Gantry columns of 300 mm square tube are welded to foot plates 450 mm square, which leave a 75 mm margin all round, and the joint needs stiffening. Two stiffeners go on a face, 75 mm either side of its middle; the lowest faces they stand on are 300 mm high. M16 studs near the plate's corners, 40 mm out from the line of the tube's face, each pull with up to 23 kN when the carriage overruns. The same piece also stiffens the joint between column and head plate, where there is more room. The yearly need is 768, painted with the column indoors.

A stud's pull of 23 kN at 40 mm makes 0.92 kN m at the face of the tube. The foot plate alone would pass this into the weld round the tube's end. A triangular rib spreads it up the wall instead.

The rib is 70 mm along the plate, 5 mm short of its edge, so there is room for the end of the weld. It is 270 mm tall, 30 mm below the top of the lowest face. The cut inner corner leaves a root 255 mm tall. At 12 mm thick, this has a section modulus of 12 x 255² / 6 = 130 cm³, so the bending stress is about 7 MPa.

Both tips are cut off 15 mm wide, because a sharp point would burn away in welding. The inner corner is cut off too, 15 mm along each side. A square one strikes the weld round the tube's end, so the rib can't sit tight on both plate and wall. It is laser-cut from S235 plate, which suits hundreds of flat pieces a year and needs no tool. The edges are broken 0.3 mm for hands and paint.

The part in build123d (millimetres):

```python
"""Gusset."""

from build123d import *

EDGE_BREAK = 0.3  # on the cut edges that hands meet
GUSSET_W = 70
GUSSET_H = 270
GUSSET_TIP = 15
GUSSET_CORNER = 15  # cut off to clear the weld round the tube's end
GUSSET_T = 12


def break_edges(piece, depth):
    """Chamfers outline and openings, but not round holes, on both sides of a sheet that thick, or at both ends of a section that long."""
    walls = [face for face in piece.faces() if any(round(edge.length, 3) == depth for edge in face.edges())]
    chamfer([edge for face in walls for edge in face.edges() if not edge.is_closed and round(edge.length, 3) != depth], EDGE_BREAK)


def outline(points, plane=Plane.XY):
    with BuildSketch(plane) as section:
        with BuildLine():
            Polyline(*points, close=True)
        make_face()
    return section.sketch


with BuildPart() as gusset:
    extrude(outline([(GUSSET_CORNER, 0), (GUSSET_W, 0), (GUSSET_W, GUSSET_TIP), (GUSSET_TIP, GUSSET_H), (0, GUSSET_H), (0, GUSSET_CORNER)]), amount=GUSSET_T / 2, both=True)
    break_edges(gusset, GUSSET_T)

result = gusset.part
```
